A wearer in work gloves turns this part to set the spring force of an arm support. It drives an M6 hexagon-head bolt, 10 mm across flats with a 4 mm high head, which pulls with up to 425 N toward the block above. Between part and block sits a thrust ball bearing, 12 mm across and 4.5 mm thick, and the gap between the two faces is 1.6 mm. An O-ring of 12 × 1.8 mm lies round the bearing in that gap and must be squeezed, so that the setting can't creep. A tube runs parallel to the bolt, with its surface 23 mm from the bolt's axis. Turning takes about 0.3 N m. Dust and sweat reach it, weight counts because it is worn, and 600 are needed yearly.

At 34 mm across, the rim needs 0.3 N m / 17 mm = 18 N, easy for a gloved hand, and it clears the tube by 6 mm. Sixteen flutes, 1.2 mm deep, give grip.

The part is milled from 6061 and anodised. The bolt's head lies in a 10.1 mm hexagon with relieved corners, so knob and bolt turn together. The head is sunk 0.5 mm below the outer face. On the inner side a 12.1 mm seat, 2.9 mm deep, takes the bearing and leaves the 1.6 mm gap, which squeezes the O-ring by 11%. Between head and bearing 3.6 mm of metal remain; the head bears on them with a round face at least 8.9 mm across, less the 6.1 mm hole, so the pull presses with up to 425 N / 33 mm² = 13 MPa, which is little for 6061.

A ring groove 5 mm wide and 8 mm deep takes out 7 g. It starts at 17 mm diameter, outside the face that the O-ring runs on.

CAD program (build123d, mm):

```python
"""Knob. Its inner face, with the thrust bearing's seat, is z = 0; the outer face looks along +z."""

from build123d import *

KNOB_D, KNOB_H, FLUTES, FLUTE_D, FLUTE_CIRCLE = 34, 11, 16, 5, 18.3
KNOB_WEB, HEX_AF, HEX_RELIEF, HEX_CORNERS, KNOB_HOLLOW = 6.5, 10.1, 2.5, 4.8, (22, 5, 8)
THRUST_T = 4.5
THRUST_SEAT = 12.1
KNOB_GAP = 1.6
PRELOAD_HOLE = 6.1


def knob_outline():
    with BuildSketch() as outline:
        Circle(KNOB_D / 2)
        with PolarLocations(FLUTE_CIRCLE, FLUTES):
            Circle(FLUTE_D / 2, mode=Mode.SUBTRACT)
    return outline.sketch


def knob_pocket():
    """Takes the head of the M6 hexagon bolt."""
    with BuildSketch() as pocket:
        RegularPolygon(HEX_AF / 2, 6, major_radius=False)
        with PolarLocations(HEX_CORNERS, 6):
            Circle(HEX_RELIEF / 2)
    return pocket.sketch


with BuildPart() as piece:
    extrude(knob_outline(), amount=KNOB_H)
    with BuildSketch(Plane.XY.offset(KNOB_WEB)):
        add(knob_pocket())
    extrude(amount=KNOB_H, mode=Mode.SUBTRACT)
    with Locations(Rot(180, 0, 0)):
        CounterBoreHole(PRELOAD_HOLE / 2, THRUST_SEAT / 2, THRUST_T - KNOB_GAP, KNOB_H)
    ring, wide, deep = KNOB_HOLLOW
    with BuildSketch():
        Circle((ring + wide) / 2)
        Circle((ring - wide) / 2, mode=Mode.SUBTRACT)
    extrude(amount=deep, mode=Mode.SUBTRACT)

result = piece.part
```
